- One of two equal side plates of a rocking link that folds a sprayer boom's outer wing.
- Datum: the link's fixed pivot, where both plates sit on a boss 38 mm in diameter.
- The moving pin is 24.9 mm in diameter, 175 mm from the pivot. It joins a cylinder's forked eye and a second link.
- The eye is 35 mm wide and works between the plates. The whole link swings in a slot 60 mm wide.
- Load: 35 kN of pull along the link, shared by the two plates, with the cylinder stalled at the open end.
- Four on each boom, so 600 a year. Outdoors, in mud.

Each plate is a straight tension strap with two eyes, laser cut from 6 mm S355.

The pivot end has a 26 mm radius round a 38.2 mm hole, which slips over the boss for welding. The pin end has a 21 mm radius round a 25.3 mm hole. Straight tangents join the two. Each plate carries 17.5 kN. The weakest section is beside the boss: 17,500 N / (13.8 × 6 mm²) = 211 MPa, before the weld helps. Beside the pin it is 17,500 N / (16.7 × 6 mm²) = 175 MPa. With 36 mm between them for the eye, two 6 mm plates measure 48 mm over all and leave 6 mm on each side of the slot.

CAD program (CadQuery, mm):

```python
"""Rocker plate."""

from math import acos, cos, sin
import cadquery as cq

THIN = 6
SEAT = 0.2
HINGE_BOSS = 38
ROCKER_L = 175

hinge_r, tip_r = 26, 21

# direction from each lobe's centre to its upper tangent point
angle = acos((hinge_r - tip_r) / ROCKER_L)
ux, uz = cos(angle), sin(angle)

result = (
    cq.Workplane("XZ")
    .moveTo(hinge_r * ux, -hinge_r * uz)
    .lineTo(ROCKER_L + tip_r * ux, -tip_r * uz)
    .threePointArc((ROCKER_L + tip_r, 0), (ROCKER_L + tip_r * ux, tip_r * uz))
    .lineTo(hinge_r * ux, hinge_r * uz)
    .threePointArc((-hinge_r, 0), (hinge_r * ux, -hinge_r * uz))
    .close()
    .moveTo(0, 0)
    .circle((HINGE_BOSS + SEAT) / 2)
    .moveTo(ROCKER_L, 0)
    .circle(25.3 / 2)
    .extrude(THIN / 2, both=True)
)
```
